- Smooth outer cover of a robot's ear; it hides two screws and is seldom removed.
- It sits on a flat, painted ABS ring 96 in outside diameter. Take that flat as zero, outward positive.
- The ring has a central socket: 40.6 diameter at the flat, 40 at its floor, 9.5 deep.
- On the socket's floor are two button-head screws, 10 either side of centre, with heads 7.6 wide and 2.2 high.
- It must centre itself, and have no sharp edge where a child's hand may catch.
- Needed: 400 a year over five years, painted, with no marks on the outside from fixing.

Nothing may show outside, so the cap is bonded and a hollow spigot behind it does the centring. All of it is one ABS moulding.

The dome is 94 mm across, which leaves 1 mm of the ring's flat in view as an even border. It rises 12 mm to the crown from a 2.8 mm upright rim, whose edge is rounded to 2 mm for hands. The wall is 2.5 mm.

The spigot is 39.8 mm across at its tip and reaches 5 mm into the socket, with about 0.25 mm of play all round. It ends 4.5 mm above the socket's floor, and so clears the 2.2 mm screw heads. If it stopped flush with the rim, it would never enter the socket, and would leave the cap free to slide on the flat. Its wall is only 1 to 1.5 mm, thinner than the dome, so that it leaves less of a sink mark on the visible side. The 1.5 mm at the dome is 60% of the 2.5 mm wall, the most that ABS allows; 1.9 mm there would be 76%, and a faint ring would be likely to show through the paint. One degree of draft inside and out lets it leave the tool.

The model, in build123d:

```python
"""Ear cap. z points outward from the robot's middle, and the ring's flat, the brief's zero, lies at z = 124."""

import math
from build123d import *

WALL = 2.5  # moulded shells
DRAFT = 1.5
EAR_X = (97, 106, 124, 136)
EAR_CAP_D = 94
UP = (0, 0, 1)
DOWN = (0, 0, -1)


def aim(at, way=UP):
    """The place at a point whose z points that way; x stays x, or else is y."""
    return Plane(at, x_dir=(0, 1, 0) if way[0] else (1, 0, 0), z_dir=way).location


def pin(at, way, d, length, draft=DRAFT):
    """A drafted boss or core pin that widens from its tip."""
    return Solid.make_cone(d / 2, d / 2 + length * math.tan(math.radians(draft)), length, Plane(aim(at, way)))


def ear_dome(wall=0):
    _, _, face, crown = EAR_X
    with BuildPart() as dome:
        with BuildSketch(Plane.XZ):
            with BuildLine():
                rim = (EAR_CAP_D / 2 - 0.1 - wall, face + 2.8 - 0.8 * wall)
                TangentArc((0, crown - wall), rim, tangent=(1, 0))
                Polyline(rim, (rim[0] + 0.1, face - wall), (0, face - wall), (0, crown - wall))
            make_face()
        revolve(axis=Axis.Z)
    return dome.part


# The spigot reaches 5 into the ring's socket, and its root ends within the dome's wall.
spigot = pin((0, 0, EAR_X[2] - 5), UP, 39.8, 14, 1) - pin((0, 0, EAR_X[2] + 15), DOWN, 37, 21, 1)
with BuildPart() as cap:
    add(ear_dome())
    fillet(cap.edges().filter_by(GeomType.CIRCLE).filter_by(Plane.XY).sort_by(Axis.Z)[-1], 2)
    add(ear_dome(WALL), mode=Mode.SUBTRACT)
    add(spigot)

result = cap.part
```
